In each arm of a small robot one servo twists the forearm and the next bends it. You are designing the link between the two.

Datum: the centre of the twisting servo's horn face, which looks down; y is back, z up, in mm. The horn is 20 across, with a 7.9 pilot 0.5 high and four M2 threads on a 14 circle at 45°. A support flange, 28 across, lies round it at z = 0.2.

The elbow axis runs fore and aft at z = −24.5. An equal horn faces back at y = 19.85. In front is a ball bearing, 8 across, y = −18.95 to −22.95, flange outermost, put in last from outside.

The forearm's housing turns 90° each way, and its upper end sweeps a radius of 20.9 round the elbow axis. Screw heads are 1.6 high.

Either servo stalls at 0.63 N m. Left and right arms should share one piece; that makes 400 a year.

To fit both arms the piece has to be the same seen from left and right, so it is a fork that is symmetrical about the arm's middle plane. The sheet is 1.5 mm aluminium 5052-H32, laser cut, with two bends.

The web lies under the first horn. Sheet and screw heads together reach 3.1 mm down, which leaves 21.4 mm to the elbow axis and 0.5 mm over the forearm's sweep. A thicker web would use that up.

The rear ear is rounded to 10 mm round the horn's four screws, the front one to 7 mm round a reamed bearing seat. The front ear slides on its bearing, so the fork's width is not critical.

A 7 mm window through each bend leaves a 7 mm strip on either side. At stall the strips pull against each other, 14 mm apart, with 630 / 14 = 45 N. Over the 5.25 mm from window end to ear that bends them to at most 90 MPa, about half the yield.

The part in FreeCAD (millimetres):

```python
"""Elbow bracket. Its origin is on the yaw horn's face; the ears hang down to the elbow axis."""

import math
import FreeCAD as App
import Part
from FreeCAD import Vector

THIN, THICK = 1.2, 1.5  # holders and body; forks and feet. The inside bend radius is one thickness
M2_CLEAR = 2.2
LEAD_IN = 0.3
HORN_FACE = 14
HORN_CIRCLE = 14
HORN_HOLES = [(HORN_CIRCLE / 2 * math.cos(a), HORN_CIRCLE / 2 * math.sin(a)) for a in map(math.radians, range(45, 360, 90))]
HOLDER_W = 21
HOLDER_H = 23
BEARING_D = 8
BEARING_SEAT = BEARING_D  # reamed H7, for a bearing or a horn's pilot; the ear floats on the outer ring, so that a fork's width puts no load on the shaft
PIVOT_L = 3  # standoff that carries the bearing's inner ring
FORK_PLAY = 0.9  # between that standoff and the ear: a fork slides on over the horn's pilot with 0.4 to spare
EAR_GAP = PIVOT_L - THIN + FORK_PLAY  # from a holder to the ear that carries the bearing
FORK_W = HORN_FACE + HOLDER_H + EAR_GAP + 2 * THICK
PIVOT_LOBE = 7
HORN_LOBE = 10
ELBOW_DROP = 24.5

half, root = HOLDER_W / 2, -2 * THICK


def rounded_block(width, top, radius):
    """A block from just below the bends up to top, with its two upper edges along x rounded."""
    low = root - 1
    block = Part.makeBox(HOLDER_W, width, top - low, Vector(-half, -width / 2, low))
    edges = [e for e in block.Edges if abs(e.CenterOfMass.z - top) < 0.01 and abs(e.CenterOfMass.x) < 0.01]
    return block.makeFillet(radius, edges)


def ear(y, lobe):
    """An ear from y to y + THICK, narrowing from the bend to a round lobe on the elbow axis."""
    rise = root - 5 + ELBOW_DROP
    angle = math.atan2(rise, half) - math.acos(lobe / math.hypot(half, rise))
    x, z = lobe * math.cos(angle), -ELBOW_DROP + lobe * math.sin(angle)
    right, left = Vector(x, y, z), Vector(-x, y, z)
    sides = Part.makePolygon([
        right,
        Vector(half, y, root - 5),
        Vector(half, y, root),
        Vector(-half, y, root),
        Vector(-half, y, root - 5),
        left,
    ])
    arc = Part.Arc(left, Vector(0, y, -ELBOW_DROP - lobe), right).toShape()
    return Part.Face(Part.Wire(sides.Edges + [arc])).extrude(Vector(0, THICK, 0))


def horn_holes():
    """A seat for the horn's pilot, and clearance for its four screws."""
    seat = Part.makeCylinder(BEARING_SEAT / 2, 4 * THICK, Vector(0, 0, -2 * THICK))
    screws = [Part.makeCylinder(M2_CLEAR / 2, 4 * THICK, Vector(x, y, -2 * THICK)) for x, y in HORN_HOLES]
    return Part.makeCompound([seat] + screws)


def bearing_seat(face, inward):
    """The hole through an ear, with a lead-in on its outer face."""
    hole = Part.makeCylinder(BEARING_SEAT / 2, 2 * THICK, face, inward)
    lead_in = Part.makeCone(BEARING_SEAT / 2 + LEAD_IN, BEARING_SEAT / 2, LEAD_IN, face, inward)
    return hole, lead_in


bracket = rounded_block(FORK_W, 0, 2 * THICK).cut(rounded_block(FORK_W - 2 * THICK, -THICK, THICK))
bracket = bracket.multiFuse([
    ear(-FORK_W / 2, PIVOT_LOBE),
    ear(FORK_W / 2 - THICK, HORN_LOBE),
]).removeSplitter()

for y in (-FORK_W / 2, FORK_W / 2):  # a window through each bend
    bracket = bracket.cut(Part.makeBox(7, 12, 22, Vector(-3.5, y - 6, -11)))

for tool in bearing_seat(Vector(0, -FORK_W / 2, -ELBOW_DROP), Vector(0, 1, 0)):
    bracket = bracket.cut(tool)

on_ear = App.Placement(Vector(0, FORK_W / 2, -ELBOW_DROP), App.Rotation(Vector(1, 0, 0), 90))
for tool in horn_holes().transformed(on_ear.toMatrix()).Solids + horn_holes().Solids:
    bracket = bracket.cut(tool)

result = bracket.removeSplitter()
Part.show(result)
```
